- Locks a folding drone arm open and shares its bending with the pivots. Worked by hand, often in gloves.
- Datum: x = 0 at the fold pin, arm along +x.
- The fixed fork ends at x = 48 in a turned cone, 49 mm across there and widening toward the pin at 4.5 degrees a side as far as x = 30.
- The swinging tongue has an external thread, 44 x 3 mm, from x = 49 to 84. Beyond it the tongue is 40 mm across, and two rivet heads, 7 mm wide and 2.4 mm high, stand on it at x = 94.
- Unlocked, the piece must be wholly beyond x = 48 and still on its thread.
- Full rotor thrust, 132 N at x = 665, gives 81 N m at the fork's end.
- It must tighten despite about 0.4 mm of scatter, swelling and wear on the diameter.
- Wet, dusty, pesticide.
- 60,000 a year.

The piece is a nut with a conical skirt. I mould it in PA6-GF30, which is stiff enough to wedge and doesn't corrode on the aluminium. The thread is cut afterwards, which spares an unscrewing core.

Locked, it spans x = 34 to 74, so the skirt covers 14 mm of the fork. Its cone is 17 mm deep, which leaves 3 mm of travel: 2 x 3 x tan 4.5° = 0.47 mm on the diameter, enough for the scatter. Five and a half turns move it 16.5 mm, to x = 50.5; beyond that its thread can run against the tongue's rivet heads. It is then 2.5 mm clear of the fork, with 16.5 mm of thread still engaged.

The skirt takes the hoop load, so it is 59 mm across with at least 3 mm of wall. Behind it the nut slims to about 2.3 mm outside the thread, and twelve ribs give gloves a grip.

The part in CadQuery (millimetres):

```python
"""Lock sleeve."""

import math
import cadquery as cq

FORK_END = 48
LOCK_D = 44
SLEEVE_FROM, SLEEVE_TO, SLEEVE_D = 34, 74, 59
CONE_D, CONE_TAPER, TAKE_UP = 49, 4.5, 3  # the turned end of a fork, on which the sleeve wedges with travel to spare


def tan(degrees):
    return math.tan(math.radians(degrees))


def turned(points):
    """A body of revolution about z from (r, z) corners."""
    return cq.Workplane("XZ").polyline(points).close().revolve(360, (0, 0, 0), (0, 1, 0))


def outline(z, x0, x1, half, r0, r1):
    """A rounded rectangle at height z, with one radius at x0 and another at x1."""
    return (
        cq.Workplane("XY", origin=(0, 0, z))
        .moveTo(x0 + r0, -half)
        .lineTo(x1 - r1, -half)
        .tangentArcPoint((r1, r1))
        .lineTo(x1, half - r1)
        .tangentArcPoint((-r1, r1))
        .lineTo(x0 + r0, half)
        .tangentArcPoint((-r0, -r0))
        .lineTo(x0, r0 - half)
        .tangentArcPoint((r0, -r0))
        .close()
        .val()
    )


def hull(rows):
    """A body through rows of rounded rectangles."""
    return cq.Workplane(obj=cq.Solid.makeLoft([outline(*row) for row in rows], True))


def cone_radius(x):
    return CONE_D / 2 + (FORK_END - x) * tan(CONE_TAPER)


SKIRT = FORK_END + TAKE_UP - SLEEVE_FROM


def sleeve_moulding():
    """Along z from its mouth. The skirt wedges on the fork's cone; the nut is cored under the thread's size."""
    length, seat, rim = SLEEVE_TO - SLEEVE_FROM, cone_radius(FORK_END + TAKE_UP), SLEEVE_D / 2
    sleeve = turned([(0, 0), (rim, 0), (rim - 0.3, 9), (rim - 1, 10), (rim - 1.2, SKIRT + 1), (24.6, SKIRT + 5), (24.3, length - 1), (23.5, length), (0, length)])
    # grip ribs
    rib = hull([(SKIRT, 23, rim - 1.5, 1.6, 0.5, 1), (length - 3, 23.2, 26.2, 1.2, 0.5, 0.8)])
    for i in range(12):
        sleeve = sleeve.union(rib.rotate((0, 0, 0), (0, 0, 1), 15 + 30 * i))
    return sleeve.cut(turned([(0, 0), (cone_radius(SLEEVE_FROM) + 0.6, 0), (cone_radius(SLEEVE_FROM + 1), 1), (seat, SKIRT),
                              (LOCK_D / 2 - 1.7, SKIRT), (LOCK_D / 2 - 2, length), (0, length)]))


def make_lock_sleeve():
    return sleeve_moulding().faces(">Z").workplane(origin=(0, 0, 0)).hole(LOCK_D)  # the thread is cut, not moulded


result = make_lock_sleeve()
```
